Design the former for one of two mains coils in a small pump motor, 500,000 a year. It slides down, wound, onto a steel leg 9.5 x 19.5 mm and rests on the yoke. Zero is the leg's centre at the yoke's top; the other coil lies to the right, and its leg is 20.5 mm away.

The coil is 1,850 turns of 0.17 mm wire, about 0.19 mm over the enamel, and can reach 150 °C in a fault. You also carry both mains tabs, 8.85 and 3.85 mm to the left, 18.95 mm forward, with their shoulders at -0.5, blades down. The tabs are 0.8 mm thick and stand edge-on to the front; above the shoulders each has a stem 3.4 mm wide and 1.4 mm high, then an anchor 4.8 mm wide and 1.2 mm high. One 1 mm solder pin goes 4.25 mm right, 13.75 mm forward. The plug loads each tab with 40 N. The housing has a grooved slot round the tabs to take that force: 8.5 mm wide, from -0.65 to +2.25, narrowing to 7.7 mm above and 6.6 mm below. Elsewhere the housing leaves room up to 25.5 mm above the yoke, 10.1 mm to the left, 17.3 mm forward and 16.2 mm back.

The heat and the mains call for a flame-retardant plastic, so this is PBT-GF30 V0, injection-moulded with the tabs and the pin as inserts.

The winding space is 21 mm long and 3.7 mm deep. The wire fills 1,850 x 0.19² = 67 of its 78 mm², or 86%. The cheeks are 1.2 mm thick in the middle, thin with the draft to about 0.9 mm at their front and back edges, and stand 0.3 mm past the winding. They end 10.05 mm from the leg's centre, 0.2 mm short of the plane midway to the other coil.

The tube's walls are 1.2 mm thick at the top and thin with the draft to about 0.9 mm at the foot. Its 1.5 mm corner radii spare the wire. Eight pointed ribs inside it crush by 0.04 mm on a leg of nominal size and stop rattle. The stack can come out 0.25 mm thin; the four ribs on its front and back then miss it by 0.17 mm in all, and the four at its sides hold alone.

A block 8.2 mm wide holds the tabs. Its edges lie in the housing's grooves, so the plug pushes and pulls on the housing once 0.15 mm of play is taken up. Slots 1 mm wide in the lower cheek lead the wire in and out.

CAD program (FreeCAD, mm):

```python
"""Left bobbin.

x runs to the right, y up and z forward. The leg's centre at the yoke's top, the brief's zero, is at (-10.25, -37, 0).
STACK_FRONT, START_Z, PIN_Z and TAB_Z are counted from the pump's flange; less STACK_MID they give z here.
"""

import math

import FreeCAD as App
import Part
from FreeCAD import Vector

DRAFT = 0.6
CRUSH = 0.04
SHEET, SHEETS, STACK_FRONT, STACK_PLAY = 0.5, 39, -11, 0.6  # the die stacks to height, within half a sheet
LEG_X = 10.25
LEG_W = 9.5
YOKE_TOP = -37
STACK = SHEET * SHEETS
STACK_MID = STACK_FRONT - STACK / 2
COIL_Y, COIL_L, COIL_BUILD, CHEEK_T, CHEEK_OVER = -23.4, 21, 3.7, 1.2, 0.3
TUBE_PLAY, TUBE_WALL, TUBE_R, TUBE_RIB_L = 0.1, 1.2, 1.5, 17
TUBE_W, TUBE_D = LEG_W + 2 * (TUBE_PLAY + TUBE_WALL), STACK + 2 * (STACK_PLAY + TUBE_WALL)
CHEEK_X, CHEEK_Z = TUBE_W / 2 + COIL_BUILD + CHEEK_OVER, TUBE_D / 2 + COIL_BUILD + CHEEK_OVER
COIL_LOW, COIL_HIGH = COIL_Y - COIL_L / 2, COIL_Y + COIL_L / 2
START_Z, FINISH_X, WIRE_SLOT = -13, 8.5, 1  # slots in the lower cheek lead the wire in under the layers, and out
PIN_X, PIN_Z, PIN_D, PIN_L, POST_W = -6, -7, 1, 6, 3  # left finish
TAB_T, TAB_PITCH, TAB_Y, TAB_Z = 0.8, 5, -37.5, -1.8
STEM_W, STEM_L, ANCHOR_W, ANCHOR_H = 3.4, 1.4, 4.8, 1.2
SOCKET_X = -16.6
BLOCK_W = 8.2
BLOCK_D = 8.4
BLOCK_H = 2.6
TONGUE_W = 2 * (SOCKET_X + LEG_X + CHEEK_X)
TABS_X = (SOCKET_X - TAB_PITCH / 2, SOCKET_X + TAB_PITCH / 2)

ORIGIN = Vector(0, 0, 0)
X_AXIS, Y_AXIS, Z_AXIS = Vector(1, 0, 0), Vector(0, 1, 0), Vector(0, 0, 1)


def tapered(width, depth, height, angle):
    """A block centred on the y axis, from y = 0 up, narrowing on all four sides by the angle."""
    w, d = width / 2, depth / 2
    inset = height * math.tan(math.radians(angle))
    return Part.makeWedge(-w, 0, -d, inset - d, inset - w, w, height, d, d - inset, w - inset)


def drawn(x, width, y0, y1, to):
    """A block about x, from z = 0 up to that z, narrowing by the draft."""
    block = tapered(width, y1 - y0, to, DRAFT).rotated(ORIGIN, X_AXIS, 90)
    return block.translated(Vector(x, (y0 + y1) / 2, 0))


def round_sides(block, to, radius):
    """Rounds the two edges along y at the block's front, at z = to."""
    edges = [e for e in block.Edges if e.BoundBox.ZMin > to - 0.01 and e.BoundBox.XLength < 0.01]
    return block.makeFillet(radius, edges)


def shelf(x, z, width, depth, to):
    """A straight block about x and z, from the bobbin's foot up to that y."""
    return Part.makeBox(width, to - TAB_Y, depth, Vector(x - width / 2, TAB_Y, z - depth / 2))


def leg_hole(x):
    """For the core's leg, with pointed crush ribs that have a lead-in at their ends."""
    top, height = COIL_HIGH + CHEEK_T, 1
    run = top - TAB_Y
    flare = 2 * run * math.tan(math.radians(DRAFT))
    hole = tapered(LEG_W + 2 * TUBE_PLAY + flare, STACK + 2 * STACK_PLAY + flare, run, DRAFT)
    hole = hole.translated(Vector(x, TAB_Y, 0))
    edge, face = LEG_W / 2 - CRUSH, STACK / 2 - CRUSH
    centres = []
    for s in (-1, 1):
        for t in (-1, 1):
            centres += [(s * (edge + height), t * STACK / 3), (s * LEG_W / 3, t * (face + height))]
    side = height * math.sqrt(2)
    rib = Part.makeBox(side, TUBE_RIB_L, side, Vector(-side / 2, -TUBE_RIB_L, -side / 2))
    tip = tapered(side, side, 2 * height, 18).rotated(ORIGIN, X_AXIS, 180).translated(Vector(0, -TUBE_RIB_L, 0))
    rib = rib.fuse(tip).rotated(ORIGIN, Y_AXIS, 45)
    return hole.cut([rib.translated(Vector(x + cx, top, cz)) for cx, cz in centres])


def make_pin():
    pin = Part.makeCylinder(PIN_D / 2, PIN_L, Vector(PIN_X, TAB_Y + BLOCK_H, PIN_Z - STACK_MID), Vector(0, -1, 0))
    return pin.makeChamfer(0.2, [e for e in pin.Edges if isinstance(e.Curve, Part.Circle)])


def tab_root(x):
    """The stem and anchor of a tab, which the bobbin is moulded round."""
    z = TAB_Z - STACK_MID
    stem = Part.makeBox(TAB_T, STEM_L, STEM_W, Vector(x - TAB_T / 2, TAB_Y, z - STEM_W / 2))
    anchor = Part.makeBox(TAB_T, ANCHOR_H, ANCHOR_W, Vector(x - TAB_T / 2, TAB_Y + STEM_L, z - ANCHOR_W / 2))
    anchor = anchor.makeFillet(0.4, [e for e in anchor.Edges if e.BoundBox.XLength > TAB_T / 2])
    return stem.fuse(anchor)


x, back = -LEG_X, TUBE_D / 2 - 0.6
front = TAB_Z - STACK_MID + BLOCK_D / 2

# cheeks and tube
tube = round_sides(drawn(x, TUBE_W, COIL_LOW - 0.5, COIL_HIGH + 0.5, TUBE_D / 2), TUBE_D / 2, TUBE_R)
part = tube
for y in (COIL_LOW - CHEEK_T, COIL_HIGH):
    cheek = round_sides(drawn(x, 2 * CHEEK_X, y, y + CHEEK_T, CHEEK_Z), CHEEK_Z, 2)
    part = part.fuse(cheek)
part = part.fuse(part.mirror(ORIGIN, Z_AXIS)).removeSplitter()

# foot of the tube, down to the yoke
foot_h = TAB_Y + BLOCK_H - YOKE_TOP
foot = Part.makeBox(TUBE_W, foot_h, TUBE_D, Vector(x - TUBE_W / 2, YOKE_TOP, -TUBE_D / 2))
foot = foot.makeFillet(TUBE_R, [e for e in foot.Edges if e.BoundBox.YLength > foot_h / 2])
part = part.fuse(foot)

# pin post, and the tongue and block that carry the tabs
part = part.fuse(shelf(PIN_X, (back + CHEEK_Z) / 2, POST_W, CHEEK_Z - back, TAB_Y + BLOCK_H))
part = part.fuse(drawn(SOCKET_X, TONGUE_W, COIL_LOW - CHEEK_T - 0.3, COIL_LOW, front))
part = part.fuse(shelf(SOCKET_X, (back + front) / 2, BLOCK_W, front - back, TAB_Y + BLOCK_H))
part = part.removeSplitter()

# leg hole and wire slots
part = part.cut(leg_hole(x))
part = part.cut(
    shelf(x - (TUBE_W / 2 + CHEEK_X + 0.5) / 2, START_Z - STACK_MID, CHEEK_X + 0.5 - TUBE_W / 2, WIRE_SLOT, COIL_LOW)
)
part = part.cut(shelf(-FINISH_X, CHEEK_Z, WIRE_SLOT, 2, COIL_LOW))

# tabs and pin
for tab_x in TABS_X:
    part = part.cut(tab_root(tab_x))
part = part.cut(make_pin())

result = part.removeSplitter()
Part.show(result)
```
